We need the lid of a rack battery case, 10,000 a year, V-0. Datum: rim centre, x right, y rear, z up. The lower half, 440 x 270 with 28 corners, has end lips 1.3 thick, 1.7 inside the skin, reaching z 2.4. Its screw posts touch z 0 at (±200, ±115), (-39, ±68), (155, ±87); screws are 4.2 x 16 with 8 mm heads and want 13 mm in the post. Block tops, 151 x 94, lie at z 32.2, centred on x -126 and 60, y ±48.5. Live tabs in push-on receptacles stand out from the blocks' front and rear faces at x -193 to -165 and -7 to 21, as far as y ±104.4 and up to z 26.8. Foam pads 90 x 30 x 10 at y ±50 must be squeezed by about a quarter. Panels fill openings ±204.5 wide, 34.7 high, their 2 mm tongues 3.5 higher, 4.5 inside the skin. Bracket legs lie at z 41.6, from x ±197.3 outward, y -108.7 to -25, M4 at x ±203.8 and -187, y -96.75 and -43.25, 50 N a leg along y. The holes at x -187 are for a tower: the brackets, turned outward, are then its feet and reach in to x -176, y -113.9 to -26.1. Stay below z 44.1. Gas must escape.

The screws are short and the lid is deep, so each screw goes down a well. The well is 9.5 mm across at the top, inside a 13.5 mm sleeve, and ends in a 3 mm floor. That leaves 13 mm of a 16 mm screw for the post.

The lid is moulded in ABS V0 with a 3 mm wall. A rebate clears the top of the lower lip by 0.4 mm, so the posts seat before the lip does.

Low ribs, 1.5 mm high, bring each pad's land to z 39.5. The pad then has 7.3 mm, a squeeze of 27 %. The main ribs stop 1.5 mm above the blocks and catch them in a jolt. Their cradle walls leave 1.2 mm a side, so the lid finds the blocks as it comes down.

The bracket seats are sunk to z 41.25, over 12 mm bosses with 5.6 mm holes for M4 heat-set inserts. Each side has twelve 3 mm vent slots.

The part in build123d (millimetres):

```python
"""Upper shell."""

from functools import cache
from math import radians, tan
from build123d import *

UP = (Align.CENTER, Align.CENTER, Align.MIN)
DOWN = (Align.CENTER, Align.CENTER, Align.MAX)
FLIP = Rot(0, 180, 0)
SIDES = (-1, 1)
WIDTH, DEPTH, HALF, CORNER_R = 440, 270, 44, 28
REVEAL = 0.6  # shadow line between the rims
DRAFT, RIB_DRAFT = 3, 0.6
LEAN = tan(radians(DRAFT))
BEVEL, BEVEL_R = (9, 6), 1.5  # wide and high; its edges are rounded
WALL, INNER_BEVEL = 3, (6.5, 4)
CEILING = HALF - WALL
LIP_T, LIP_H, LIP_PLAY = 1.3, 3, 0.4
WINDOW_X, WINDOW_Z, WINDOW_R = 204.5, 35, 4.5  # half sizes of the openings for the panels
GILL_W, GILL_PITCH, GILLS, GILL_Y, GILL_Z, GILL_X = 3, 9, 12, 6.5, 12, 214  # vents in the side walls
SCREEN_X, SCREEN_LONG = -208, 24  # a fin between the left gills and the tabs nearest to them
CORNER_WELL, INNER_WELLS = (200, 115), [(-39, 68), (155, 87)]
WELLS = [(x, s * y) for x, y in [(-CORNER_WELL[0], CORNER_WELL[1]), *INNER_WELLS, CORNER_WELL] for s in SIDES]
WELL_D, SLEEVE_D = 9.5, 13.5
WELL_FLOOR, SCREW_HOLE = 3, 4.6
PILOT_DEEP = 15
POST_CORE = 5.2
RIB_T, RIB_H, RIB_Y, RIB_SPREAD = 1.8, 14, (0, 30, 84, CORNER_WELL[1]), 50  # floor and cradle ribs
SPINE_H = 25  # the floor's beam from side to side, between the rows of blocks
KEEPER_LONG, KEEPER_H, KEEPER_Y = 370, 8, DEPTH / 2 - 9.6  # rib behind each panel's tongue
LEDGE_AT, LEDGE_X = 4.3, 208.5  # ledge before each tongue, along the opening and up both its ends
LEAD_IN, RAMP = (0.8, 1.2), (6, 10.5)  # wide and high: the chamfers on ledge and tongue, and the slope up to the keeper
EAR_H = 87.8  # a 2U panel is 88.1 at most
EAR_T = 2
EAR_LONG = 88
EAR_LEG = 25
EAR_X, EAR_Y = WIDTH / 2 + 0.3, -113  # inner face of the web, front face of the flange
EAR_PITCH = 53.5
EAR_MID = 43
LEG_HOLE_X, FOOT_HOLE_X = -16.5, 10  # from the web's inner face
SEAT_X, FOOT_SEAT_X, SEAT_Y = 196, -175, EAR_Y + EAR_LONG + 1  # inner and rear edges of the sunk seats
EAR_PLAY = 0.35  # under each leg, for the coat and the scatter of shells and channel; the screws spring the legs down
SEAT_Z, SEAT_LONG = (EAR_H - REVEAL) / 2 - EAR_T - EAR_PLAY, EAR_LONG + 3
FOOT_X = EAR_LEG - EAR_T + FOOT_HOLE_X - WIDTH / 2  # so that the legs and the case's end stand on one floor
EAR_SCREWS = [(s * (EAR_X + LEG_HOLE_X), EAR_Y + EAR_MID + k * EAR_PITCH / 2) for s in SIDES for k in SIDES]
INSERTS = EAR_SCREWS + [(FOOT_X, y) for x, y in EAR_SCREWS if x < 0]
INSERT_HOLE, BOSS_D, BOSS_H = 5.6, 12, 7  # the hole is 0.7 under the knurl and runs through the boss
PANEL_Y = DEPTH / 2 - 17  # a plane just behind the wrapped ends
BLOCK_L, BLOCK_W, BLOCK_H, BLOCK_PLAY = 151, 94, 65, 0.6
COLUMNS, FACE_Y = (-126, 60), RIB_T / 2 + BLOCK_PLAY + BLOCK_W
HEADROOM, LID_PLAY = 1.5, 0.6  # the upper shell's ribs stop a block's case; its cradles are wider, so that they find the blocks
CRADLE_Z = (BLOCK_H - REVEAL) / 2
RELIEF, RELIEF_X = (56, 14), -52  # the ribs are cut back where the receptacles slide on
PAD_Y = 50
PAD_RIBS, PAD_RIB_PITCH, PAD_RIB_H = 8, 4, 1.5  # a land of close, low ribs for each pad


@cache
def form(inset=0, height=HALF, bevel=None, blend=BEVEL_R):
    """Half of the case as a solid, `inset` under its skin."""
    with BuildPart() as body:
        with BuildSketch():
            RectangleRounded(WIDTH - 2 * inset, DEPTH - 2 * inset, CORNER_R - inset)
        extrude(amount=height, taper=DRAFT)
        if bevel:
            top = body.faces().sort_by(Axis.Z)[-1]
            chamfer(top.edges(), *bevel, reference=top)
        if bevel and blend:
            fillet([edge for edge in body.edges() if edge.center().Z > 1 and edge.bounding_box().size.Z < 0.01], blend)
    return body.part


def peg(d, height):
    """A drafted boss or core pin that hangs from z = 0, where it is d across."""
    with BuildPart() as body:
        Cone(d / 2 - height * tan(radians(RIB_DRAFT)), d / 2, height, align=DOWN)
    return body.part


def blade(x, y, height):
    """A drafted rib or pocket that hangs from z = 0, where it is x by y."""
    with BuildPart() as body:
        with BuildSketch():
            Rectangle(x, y)
        extrude(amount=-height, taper=RIB_DRAFT)
    return body.part


def window(grow=0, taper=0, shorter=0):
    """A panel's outline, drawn out through the rear wall; its ends lean with the case."""
    x, z = WINDOW_X + grow - shorter, WINDOW_Z + grow
    with BuildPart() as body:
        with BuildSketch(Plane.XZ.offset(-PANEL_Y)) as outline:
            Polygon((x, 0), (x - z * LEAN, z), (z * LEAN - x, z), (-x, 0), (z * LEAN - x, -z), (x - z * LEAN, -z), align=None)
            fillet([v for v in outline.vertices() if abs(v.Y) > 1], WINDOW_R + grow)
        extrude(amount=PANEL_Y - DEPTH / 2 - WALL, taper=taper)
    return body.part


def seats(grow=0):
    """Where the ears' legs lie. The left seat is wider, for the feet."""
    with BuildSketch() as outline:
        for x, side in ((SEAT_X - grow, Align.MIN), (FOOT_SEAT_X + grow, Align.MAX)):
            with Locations((x, SEAT_Y + grow)):
                RectangleRounded(WIDTH / 4, SEAT_LONG + 2 * grow, 2 + grow, align=(side, Align.MAX))
    return outline.sketch


@cache
def sunk(upper):
    """All that is sunk into a shell from outside: gills, seats, insert holes and wells."""
    with BuildPart() as hollows:
        with Locations([(s * (GILL_X + 5), GILL_Y + k * GILL_PITCH, HALF) for s in SIDES for k in range(GILLS)]):
            add(blade(10, GILL_W, HALF - GILL_Z))
        add(form(WALL, CEILING - INNER_BEVEL[1] - BEVEL_R), mode=Mode.SUBTRACT)  # the gills' steel shuts off on the wall's own drafted face
        with BuildSketch(Plane.XY.offset(SEAT_Z)):
            add(seats())
        extrude(amount=HALF - SEAT_Z)
        with Locations([(x, y, SEAT_Z) for x, y in INSERTS]):
            Cylinder(INSERT_HOLE / 2, BOSS_H, align=DOWN)
        with Locations([(x, y, HALF) for x, y in WELLS]):
            add(peg(WELL_D, HALF - WELL_FLOOR) if upper else peg(POST_CORE, HALF - PILOT_DEEP))
    return hollows.part


def framing(upper):
    """Crossed ribs with a walled cradle for each pair of blocks, the panels' keepers, and pads and bosses under the seats."""
    bed = CRADLE_Z + upper * HEADROOM
    wall_x, wall_y = (size + BLOCK_PLAY + upper * LID_PLAY + RIB_T / 2 for size in (BLOCK_L / 2, FACE_Y))
    with BuildPart() as ribs:
        with Locations([(0, y, CEILING) for y in sorted({s * y for y in RIB_Y for s in SIDES})]):
            add(blade(WIDTH, RIB_T, RIB_H))
        with Locations([(x + s * RIB_SPREAD, 0, CEILING) for x in COLUMNS for s in SIDES]):
            add(blade(RIB_T, 2 * KEEPER_Y, RIB_H))
        with Locations([(x, 0, CEILING) for x, y in INNER_WELLS]):
            add(blade(RIB_T, 2 * RIB_Y[-1], RIB_H))
        with Locations([(0, s * KEEPER_Y, CEILING) for s in SIDES]):
            add(blade(KEEPER_LONG, RIB_T, KEEPER_H))
        with BuildSketch(Plane.YZ):  # ramps lead a tongue that leans inward into its groove
            with Locations((KEEPER_Y + RIB_T, WINDOW_Z + 1)):
                Polygon((0, 0), (-RAMP[0], -RAMP[1]), (0, -RAMP[1]), align=None)
            mirror(about=Plane.YZ)
        extrude(amount=KEEPER_LONG / 2 + 1, both=True, mode=Mode.SUBTRACT)
        with Locations([Pos(x, 0, bed - RIB_H) * FLIP for x in COLUMNS]):
            add(blade(2 * wall_x, 2 * wall_y, RIB_H), mode=Mode.SUBTRACT)
        with Locations([(x + s * wall_x, 0, CEILING) for x in COLUMNS for s in SIDES]):
            add(blade(RIB_T, 2 * wall_y + RIB_T, RIB_H))
        with Locations([(x, s * wall_y, CEILING) for x in COLUMNS for s in SIDES]):
            add(blade(2 * wall_x + RIB_T, RIB_T, RIB_H))
        with Locations([Pos(x + RELIEF_X, s * (FACE_Y - 1 + RELIEF[1] / 2), bed - RIB_H) * FLIP for x in COLUMNS for s in SIDES]):
            add(blade(*RELIEF, RIB_H), mode=Mode.SUBTRACT)
        with Locations((SCREEN_X, RIB_Y[2] + SCREEN_LONG / 2, CEILING)):
            add(blade(RIB_T, SCREEN_LONG, CEILING - GILL_Z))
        if upper:
            with Locations([(x, s * PAD_Y, CEILING) for x in COLUMNS for s in SIDES]), GridLocations(0, PAD_RIB_PITCH, 1, PAD_RIBS):
                add(blade(2 * RIB_SPREAD, RIB_T, PAD_RIB_H))
        else:
            with Locations((0, 0, CEILING)):
                add(blade(WIDTH, RIB_T, SPINE_H))
        with BuildSketch(Plane.XY.offset(CEILING)):
            add(seats(WALL))
        extrude(amount=SEAT_Z - HALF)
        with Locations([(x, y, SEAT_Z) for x, y in INSERTS]):
            add(peg(BOSS_D, BOSS_H))
        with Locations([Pos(x, y, SEAT_Z - BOSS_H - RIB_H) * FLIP for x, y in INSERTS]):  # no rib bridges an insert's hole
            add(peg(BOSS_D - 3, RIB_H), mode=Mode.SUBTRACT)
        add(form(WALL / 2, HALF - WALL / 2, BEVEL), mode=Mode.INTERSECT)
    return ribs.part


def ledges():
    """With the keepers they make a groove for each tongue; their upright ends hold a panel from leaning out."""
    wide, high = LEAD_IN
    with BuildPart() as frames:
        with Locations((0, 0, CEILING)):
            add(blade(2 * LEDGE_X, DEPTH, HALF))
        add(form(LEDGE_AT), mode=Mode.SUBTRACT)
        with BuildPart(mode=Mode.SUBTRACT):  # lead-in along the opening's straight edge
            add(form(LEDGE_AT - 1.5 * wide, WINDOW_Z - REVEAL / 2 + 1.5 * high, (2 * wide, 2 * high), blend=0))
            Box(2 * (WINDOW_X - WINDOW_Z * LEAN - WINDOW_R), DEPTH, 2 * HALF, mode=Mode.INTERSECT)
    return frames.part


@cache
def bare_shell():
    with BuildPart() as shell:
        add(form(bevel=BEVEL))
        with BuildPart(mode=Mode.SUBTRACT):
            add(form(WALL, CEILING, INNER_BEVEL))
            add(ledges(), mode=Mode.SUBTRACT)
        with Locations((0, 0, -REVEAL / 2)), PolarLocations(0, 2):
            add(window(), mode=Mode.SUBTRACT)
    return shell.part


with BuildPart() as shell:
    add(bare_shell())
    add(form(WALL - LIP_T - LIP_PLAY, LIP_H - REVEAL + LIP_PLAY), mode=Mode.SUBTRACT)  # rebate, clear of the lip so that the posts seat
    add(framing(True))
    with Locations([(x, y, CEILING) for x, y in WELLS]):
        add(peg(SLEEVE_D, CEILING))
    add(sunk(True), mode=Mode.SUBTRACT)
    with Locations(WELLS):
        Cylinder(SCREW_HOLE / 2, WELL_FLOOR, align=UP, mode=Mode.SUBTRACT)

result = shell.part
```
